Please design the support for a gas cylinder that lies on a drone's flat deck. Two of them carry it. The cylinder is 196 mm across, and its axis runs level, 110 mm above the deck. It rests on a rubber pad 2 mm thick that spans 56° of arc. A webbing strap, 22 mm wide and 1.5 mm thick, goes over the cylinder; its sewn end loops each need a 5 mm steel pin, 30 mm long, on your part. The deck has two 4.5 mm holes 41 mm apart, across the cylinder and centred under it, reached from below. Batteries stand 77 mm to each side of the centre, and a lid begins 16.5 mm from the screws' line along the cylinder. The heavier loaded support takes 80 N in a hard landing. Mass counts. 120 a year.

The load is small, so the task is to hold the right shape with little metal. I mill it from 6061 aluminium, 128 mm wide, 30 mm long and 26 mm high. It clears the batteries by 13 mm and the lid by 1.5 mm.

The seat has a radius of 100 mm: 98 mm for the cylinder and 2 mm for the pad. Its lowest point is 10 mm above the deck.

The strap pins lie 57 mm out and 17 mm up, pressed into holes 0.03 mm undersize. A notch 23 mm wide in each end lets the 22 mm strap loop round the pin, which is held in a cheek on both sides. The strap pulls centrally and can't walk off.

Three windows, 22 mm wide, lighten the body and leave 4 mm side walls. Between them stand solid blocks for two M4 threads at 41 mm spacing. The screws come up from below, so no heads lie under the cylinder.

CAD program (build123d, mm):

```python
"""Saddle."""

from build123d import *

SIDES = (1, -1)
PRESS = 0.03  # interference in a reamed hole
ARM_Z = 420
PLATE_T = 2
PLATE_GAP = 36
DECK_Z = ARM_Z + PLATE_GAP / 2 + PLATE_T
KNUCKLE_FILLET = 3.2
TANK_D = 196
TANK_Z = 550
SADDLE, SADDLE_NOTCH_X, SADDLE_PIN, SADDLE_PIN_D, SADDLE_SCREW_X = (128, 30, 26), 49, (57, 17), 5, 20.5
SADDLE_WINDOWS = ((0, 28), (36, 18), (-36, 18))
PAD_T = 2
STRAP_W = 22
TANK_OVER_DECK = TANK_Z - DECK_Z
SEAT_R = TANK_D / 2 + PAD_T

with BuildPart() as saddle:
    with BuildSketch(Plane.XZ) as side:
        Rectangle(SADDLE[0], SADDLE[2], align=(Align.CENTER, Align.MIN))
        fillet(side.vertices().group_by(Axis.Y)[-1], 5)
        with Locations((0, TANK_OVER_DECK)):
            Circle(SEAT_R, mode=Mode.SUBTRACT)
        with Locations(*[(s * SADDLE_PIN[0], SADDLE_PIN[1]) for s in SIDES]):
            Circle((SADDLE_PIN_D - PRESS) / 2, mode=Mode.SUBTRACT)
    extrude(amount=SADDLE[1] / 2, both=True)
    with BuildSketch():
        with GridLocations(2 * SADDLE_NOTCH_X + 30, 0, 2, 1):
            RectangleRounded(30, STRAP_W + 1, KNUCKLE_FILLET)
        for x, length in SADDLE_WINDOWS:
            with Locations((x, 0)):
                RectangleRounded(length, STRAP_W, KNUCKLE_FILLET + 1)
    extrude(amount=SADDLE[2], mode=Mode.SUBTRACT)
    with GridLocations(2 * SADDLE_SCREW_X, 0, 2, 1):
        Hole(2)

result = saddle.part
```
